The rotor core of an eight-pole servo motor is a stack 102 mm long, made of 204 identical sheets. That is 816,000 sheets a year. Please design the sheet.

- Shaft seat: 50.06 mm, knurled; the finished core is pressed on.
- Magnets: eight round the core in each of three rows, 34 mm a row. Each covers 38° of arc, is 3.5 mm thick and sits on a radius of 43 mm. They are glued and need locating sideways.
- Each row must stand 5° on from the one before, to reduce cogging.
- Three straight 5 mm rivets on a 67 mm circle, 120° apart, clamp all three rows.

One sheet shape must serve every row. Top speed 3000 rpm, peak torque 71.1 N m.

The puzzle is to get a 5° step between rows while the rivets run straight. Poles repeat every 45°. If the holes repeat every 40°, turning a row back by one hole moves its poles 5° on. Nine holes do that, and three rivets 120° apart always find three of them. The holes are 5.1 mm.

The sheet is 0.5 mm M400-50A, 86 mm across with a 50 mm bore, which leaves 0.06 mm of press on the knurl. Eight ribs, 1 mm high, stand between the magnets. The gap there is 7° and each rib takes 6.6°, so the magnets are guided but never forced.

At 816,000 a year a progressive die is the natural process: it pierces holes and bore, then blanks the outline with its ribs.

The model, in CadQuery:

```python
"""Rotor sheet."""

from math import cos, radians, sin
import cadquery as cq

SHEET_T = 0.5
POLES = 8
MAGNET_ARC = 38.0
ROTOR_D = 86.0
ROTOR_BORE = 50.0
ROTOR_RIB_H = 1.0
ROTOR_HOLES, ROTOR_HOLE_D, ROTOR_HOLE_PCD = 9, 5.1, 67.0  # a row that is turned back by one hole is 5 degrees ahead with its ribs


def polar(radius, angle):
    return radius * cos(radians(angle)), radius * sin(radians(angle))


def sector(r0, r1, angle):
    """A ring's sector, centred on X."""
    return (
        cq.Workplane("XY")
        .moveTo(*polar(r0, -angle / 2))
        .lineTo(*polar(r1, -angle / 2))
        .threePointArc((r1, 0), polar(r1, angle / 2))
        .lineTo(*polar(r0, angle / 2))
        .threePointArc((r0, 0), polar(r0, -angle / 2))
        .close()
    )


rib = sector(ROTOR_D / 2 - 1, ROTOR_D / 2 + ROTOR_RIB_H, 360 / POLES - MAGNET_ARC - 0.4).extrude(SHEET_T)
sheet = cq.Workplane("XY").circle(ROTOR_D / 2).circle(ROTOR_BORE / 2).extrude(SHEET_T)
for i in range(POLES):
    sheet = sheet.union(rib.rotate((0, 0, 0), (0, 0, 1), (i + 0.5) * 360 / POLES))

holes = (
    cq.Workplane("XY")
    .polarArray(ROTOR_HOLE_PCD / 2, 0, 360, ROTOR_HOLES)
    .circle(ROTOR_HOLE_D / 2)
    .extrude(SHEET_T)
)

result = sheet.cut(holes)
```
